The foot of a six-axis robot arm carries the first turning joint and lets the supply cable in; 500 are needed a year, for indoor use with splashes. Measured from the mounting face, the joint seats at 73.2 mm with an outside of 118 mm and a socket of 102 mm bore, 12.5 mm deep, held by ten radial M4 screws 6.9 mm above the seat and set by a 3 mm dowel 47.5 mm from the axis. Below are four M10 screws on a 156 mm circle with 20 mm washers, two opposed 6 mm dowels at 71 mm radius, 7.5° past two of the screws, and a flat cover of 131 mm with four M3 screws on a 122 mm circle; an M20 cable gland enters from the side at 27 mm height, an earth wire needs an M4 screw inside, wires rise through the middle, and the arm tilts the foot with up to 205 N m.

I cast it in A356 in a gravity mould, standing on its foot, since a hollow drum with four lugs would be mostly chips if milled. Outside and inside both have 1.5° of draft in the same sense, so the wall stays at about 4.9 mm.

The worst screw pulls with 4 × 205 / (4 × 0.156) = 1,310 N. The foot is 10 mm thick, but the cover's recess leaves 6 mm just inside the lugs. Spread at 45° from the washer, the load bends a strip 44 mm wide there: 1,310 × 12 / (44 × 6² / 6) = 60 MPa. A 7 mm blend stiffens the corner to the drum.

The roof is 12.2 mm thick and carries a spigot with an O-ring groove. Its 7 mm wall gives the radial M4 threads their length. A raised pad on the side gives the gland a flat face and a longer thread. The earth thread goes into the roof, where the casting is thick.

The model, in CadQuery:

```python
"""Base."""

from math import asin, cos, degrees, radians, sin, sqrt, tan
import cadquery as cq

SHOULDER_HEIGHT = 145.2
SEAM_PLAY = 0.12
SEAM_DRAW = 0.1  # a seam's threads lie this much nearer the shoulder than their countersinks
LEAD = 0.5  # lead-in chamfer
PITCH = {3: 0.5, 4: 0.7}
CLEAR = {10: 11}
DOWEL, DOWEL_LENGTH = 3, 8
O_RING_GROOVE, SEAM_RING_Z = (1.5, 0.8), 2

# the large joint's housing and side port
BARREL, PORT_Z = 118, 72
RING, BAND = 3, 7.8  # seam: widths of bright ring and band
SPIGOT, SPIGOT_LENGTH, PORT_BORE = 102, 12, 88
SCREW, SEAM_SCREWS = 4, 10
SEAM_Z = RING + BAND / 2
SEAM_ROOT = SPIGOT - 2 * O_RING_GROOVE[1]
DOWEL_R = (SPIGOT + PORT_BORE) / 4

BASE_HEIGHT = SHOULDER_HEIGHT - PORT_Z
BASE_FOOT, FOOT_HEIGHT, FOOT_LOBE, FOOT_BLEND, BASE_BLEND = 140, 10, 30, 22, 7
BASE_BOLT_CIRCLE, BASE_DRAFT, BASE_ROOM, BASE_CEILING = 156, 1.5, 112, 61
GLAND_X, GLAND_Z, GLAND_PAD, SPOT_FACE = -66, 27, 32, 1.4
COVER = 131
COVER_RECESS = 4
COVER_SCREW_CIRCLE = 122
BASE_DOWEL_R, BASE_DOWEL_ANGLE = 71, 52.5
EARTH_AT = (0, -48.5, BASE_CEILING)
SLOPE = tan(radians(BASE_DRAFT))


def polar(r, angle):
    return (r * cos(radians(angle)), r * sin(radians(angle)))


def tap_drill(d, depth):
    """Diameter and depth of the hole that is drilled for a thread."""
    pitch = PITCH[d]
    return d - pitch, depth + min(3 * pitch, 2.1)


def turned(corners):
    """Revolves an outline of radii and heights about the z axis."""
    return cq.Workplane("XZ").polyline(corners).close().revolve()


def hole_form(*steps):
    """A blind hole going up from the origin: diameter and end depth of each step, then the drill's point."""
    corners, z = [(0, -0.01)], -0.01
    for d, depth in steps:
        corners += [(d / 2, z), (d / 2, depth)]
        z = depth
    return turned(corners + [(0, z + steps[-1][0] / 2 / tan(radians(59)))])


def hole_circle(form, r, count, z, first):
    shape = form.val()
    return (
        cq.Workplane("XY", origin=(0, 0, z))
        .polarArray(r, first, 360, count)
        .eachpoint(lambda loc: shape.moved(loc), useLocalCoordinates=True)
    )


def foot_outline(z):
    """A round foot with four lobes, blended into it at their roots."""
    grow = (FOOT_HEIGHT - z) * 2 * SLOPE
    r, lobe, blend = BASE_FOOT / 2 + grow, FOOT_LOBE / 2 + grow, FOOT_BLEND / 2 - grow
    end = BASE_BOLT_CIRCLE / 2
    # centre of a blend, seen along its lobe
    x, y = sqrt((r + blend) ** 2 - (lobe + blend) ** 2), lobe + blend
    root = degrees(asin(y / (r + blend)))
    dx, dy = polar(blend, 135 - root / 2)

    outline = cq.Workplane("XY", origin=(0, 0, z)).moveTo(*polar(r, 45 - root))
    for angle in (45, 135, 225, 315):
        c, s = cos(radians(angle)), sin(radians(angle))

        def at(u, v):
            return (u * c - v * s, u * s + v * c)

        outline = (
            outline.threePointArc(at(x + dx, -y + dy), at(x, -lobe))
            .lineTo(*at(end, -lobe))
            .threePointArc(at(end + lobe, 0), at(end, lobe))
            .lineTo(*at(x, lobe))
            .threePointArc(at(x + dx, y - dy), polar(r, angle + root))
            .threePointArc(polar(r, angle + 45), polar(r, angle + 90 - root))
        )
    return outline.close().val()


def base_skin():
    top, root = BARREL / 2, BARREL / 2 + (BASE_HEIGHT - FOOT_HEIGHT) * SLOPE
    foot = cq.Workplane(obj=cq.Solid.makeLoft([foot_outline(0), foot_outline(FOOT_HEIGHT)], True))
    body = turned([
        (0, 1), (root + BASE_BLEND + 0.5, 1), (root + BASE_BLEND + 0.5, FOOT_HEIGHT), (root, FOOT_HEIGHT),
        (top, BASE_HEIGHT), (0, BASE_HEIGHT),
    ]).edges(cq.selectors.RadiusNthSelector(1)).fillet(BASE_BLEND)

    # pad for the cable gland, its face leaning with the draft
    low, height = (GLAND_PAD + 2) / 2, GLAND_Z + GLAND_PAD / 2
    high = low - height / tan(radians(87))
    pad = (
        cq.Workplane("YZ", origin=(-BASE_ROOM / 2 + 2, 0, 0))
        .polyline([(-low, 5), (low, 5), (high, 5 + height), (-high, 5 + height)])
        .close()
        .extrude(-20)
        .edges("|X and >Z")
        .fillet(GLAND_PAD / 2 - 3)
    )
    face = cq.Plane(
        origin=(GLAND_X - SPOT_FACE, 0, GLAND_Z),
        xDir=(0, 1, 0),
        normal=(-sin(radians(91)), 0, -cos(radians(91))),
    )
    pad = pad.cut(cq.Workplane(face).rect(100, 100).extrude(20))
    return foot.union(body).union(pad)


def spigot():
    r = (SPIGOT - SEAM_PLAY) / 2
    low, top = SEAM_RING_Z - O_RING_GROOVE[0] / 2, SEAM_RING_Z + O_RING_GROOVE[0] / 2
    return turned([
        (PORT_BORE / 2, -1), (r, -1),
        (r, low), (SEAM_ROOT / 2, low), (SEAM_ROOT / 2, top), (r, top),
        (r, SPIGOT_LENGTH - LEAD), (r - LEAD, SPIGOT_LENGTH), (PORT_BORE / 2, SPIGOT_LENGTH),
    ]).translate((0, 0, BASE_HEIGHT))


def base_room():
    top = BASE_ROOM / 2 - BASE_CEILING * SLOPE
    return turned([
        (0, -5), (BASE_ROOM / 2 + 5 * SLOPE, -5), (top, BASE_CEILING), (0, BASE_CEILING),
    ]).edges(">Z").fillet(1.5)


base = (
    base_skin()
    .union(spigot())
    .cut(base_room())
    .cut(cq.Workplane("XY").circle(PORT_BORE / 2).extrude(2 * BASE_HEIGHT))
    .cut(cq.Workplane("XY").circle(COVER / 2 + 0.5).extrude(COVER_RECESS))
)

# foot: bolts, dowels and the cover's screws
bolts = cq.Workplane("XY").polarArray(BASE_BOLT_CIRCLE / 2, 45, 360, 4).circle(CLEAR[10] / 2).extrude(FOOT_HEIGHT)
base = (
    base.cut(bolts)
    .cut(hole_circle(hole_form((6.1, 5.5)), BASE_DOWEL_R, 2, 0, BASE_DOWEL_ANGLE))
    .cut(hole_circle(hole_form((3, 6), tap_drill(3, 6)), COVER_SCREW_CIRCLE / 2, 4, COVER_RECESS, 45))
)

# earth screw and cable gland
base = (
    base.cut(hole_form((4, 7), tap_drill(4, 7)).translate(EARTH_AT))
    .cut(cq.Workplane("YZ", origin=(GLAND_X - 3, 0, GLAND_Z)).circle(GLAND_PAD / 2).extrude(3))
    .cut(cq.Workplane("YZ", origin=(GLAND_X, 0, GLAND_Z)).circle(10).extrude(13))
)

# spigot: threads and dowel
wall = (SPIGOT - PORT_BORE) / 2
thread = cq.Workplane("YZ").circle(SCREW / 2).extrude(wall + 0.5)
dowel = hole_form((DOWEL, DOWEL_LENGTH / 2), (DOWEL - 0.2, DOWEL_LENGTH / 2 + 1))
base = (
    base.cut(hole_circle(thread, PORT_BORE / 2 - 0.5, SEAM_SCREWS, BASE_HEIGHT + SEAM_Z - SEAM_DRAW, 180 / SEAM_SCREWS))
    .cut(dowel.rotate((0, 0, 0), (1, 0, 0), 180).translate((DOWEL_R, 0, BASE_HEIGHT + SPIGOT_LENGTH)))
)

result = base
```
